Ten thousand a year are wanted of the pinion that drives a servo's output gear. That gear has 44 teeth of module 0.6, 20 degrees, profile shift -0.3, at 17.1 mm centres, and the ratio is 44 to 13. The pinion turns freely on a 2.99 mm hardened shaft. Along the shaft, from the top of the gear below it, the output teeth lie between 0.2 and 5.2 mm, a wheel 2.6 mm thick that drives the pinion lies between 6.1 and 8.7 mm, and a fixed bush begins at 8.8 mm. The wheel brings 1.6 N m at stall. Speed is about 210 rpm, greased, with constant reversals.

This is the hardest-worked pinion of the train: 1.6 / 0.0039 = 410 N on its teeth. It is case-hardening steel 16MnCr5, turned, hobbed, hardened and ground.

Thirteen teeth would be undercut by the hob without a shift of about 0.24, so they get +0.3. The output gear's -0.3 cancels it, and the centres stay at 17.1 mm. The tips measure 9.36 mm, and 1.8 mm of steel is left between tooth root and bore.

The face is 6.0 mm long, which covers the 5.0 mm output teeth with 0.1 mm over at one end and 0.9 mm at the other.

Beyond the face, the same teeth are turned down to 8.5 mm for 2.6 mm, as a spigot for the driving wheel. The wheel grips its tips, and its flanks take the torque if that grip slips, so no key is needed. One 3.0 mm bore runs through all 8.6 mm, and that length keeps the pinion from tilting on its shaft.

CAD program (CadQuery, mm):

```python
"""Third pinion, drawn upside down: z = 0 is the spigot's end, 8.7 mm above the top of the gear below, and z runs toward that gear."""

from math import acos, cos, degrees, pi, radians, sin, tan
import cadquery as cq

PRESSURE_ANGLE, BACKLASH, ROOT_ROUND = 20, 0.03, 0.5
MODULE, TEETH, SHIFT = 0.6, 13, 0.3
SPIGOT_3_D = 8.5
LEAD_IN, EDGE_BREAK = 0.3, 0.15
BORE_D = 3.0
WHEEL_3_T, PINION_3_T = 2.6, 6.0

tip_d = round(MODULE * (TEETH + 2 + 2 * SHIFT), 2)
root_d = MODULE * (TEETH - 2.5 + 2 * SHIFT)


def flank(low_d, high_d, thinning):
    """(radius, degrees from the tooth's middle) up one flank; below the base circle it is radial."""
    alpha = radians(PRESSURE_ANGLE)
    pitch_r = MODULE * TEETH / 2
    base_r = pitch_r * cos(alpha)
    thickness = MODULE * (pi / 2 + 2 * SHIFT * tan(alpha)) - thinning

    def half_angle(r):
        roll = acos(min(base_r / r, 1))
        return degrees(thickness / (2 * pitch_r) + tan(alpha) - alpha - tan(roll) + roll)

    radii = [low_d / 2, base_r, (base_r + high_d / 2) / 2, high_d / 2]
    return [(r, half_angle(r)) for r in radii]


def polar(r, angle):
    return r * cos(radians(angle)), r * sin(radians(angle))


def cut_teeth(height):
    """The room that the hob leaves standing: teeth round Z, one of them on +X, with the gaps rounded down to the root."""
    tip = tip_d + 0.1
    foot = root_d + ROOT_ROUND * MODULE
    side, pitch = flank(foot, tip, BACKLASH), 360 / TEETH

    outline = cq.Workplane("XY", origin=(0, 0, -1)).moveTo(*polar(foot / 2, -side[0][1]))
    for k in range(TEETH):
        rising = [polar(r, k * pitch - a) for r, a in side]
        falling = [polar(r, k * pitch + a) for r, a in side]
        outline = (
            outline.lineTo(*rising[1])
            .threePointArc(rising[2], rising[3])
            .threePointArc(polar(tip / 2, k * pitch), falling[3])
            .threePointArc(falling[2], falling[1])
            .lineTo(*falling[0])
            .threePointArc(polar(root_d / 2, (k + 0.5) * pitch), polar(foot / 2, (k + 1) * pitch - side[0][1]))
        )
    return outline.close().extrude(height + 2)


def bore_profile(d, height):
    """A through bore from the top down, broken at both ends."""
    mouth = d + 2 * EDGE_BREAK
    return [(mouth, height), (d, height - EDGE_BREAK), (d, EDGE_BREAK), (mouth, 0)]


def pinion_profile(d, spigot_d, spigot_l, face):
    top = spigot_l + face
    return [(spigot_d - 2 * LEAD_IN, 0), (spigot_d, LEAD_IN), (spigot_d, spigot_l), (d, spigot_l), (d, top - EDGE_BREAK), (d - 2 * EDGE_BREAK, top)]


def turned(points):
    """A turned piece, from the (diameter, height) points of its half section."""
    return (
        cq.Workplane("XZ")
        .polyline([(d / 2, z) for d, z in points])
        .close()
        .revolve(360, (0, 0, 0), (0, 1, 0))
    )


height = WHEEL_3_T + PINION_3_T
blank = turned(pinion_profile(tip_d, SPIGOT_3_D, WHEEL_3_T, PINION_3_T) + bore_profile(BORE_D, height))

result = blank.intersect(cut_teeth(height))
```
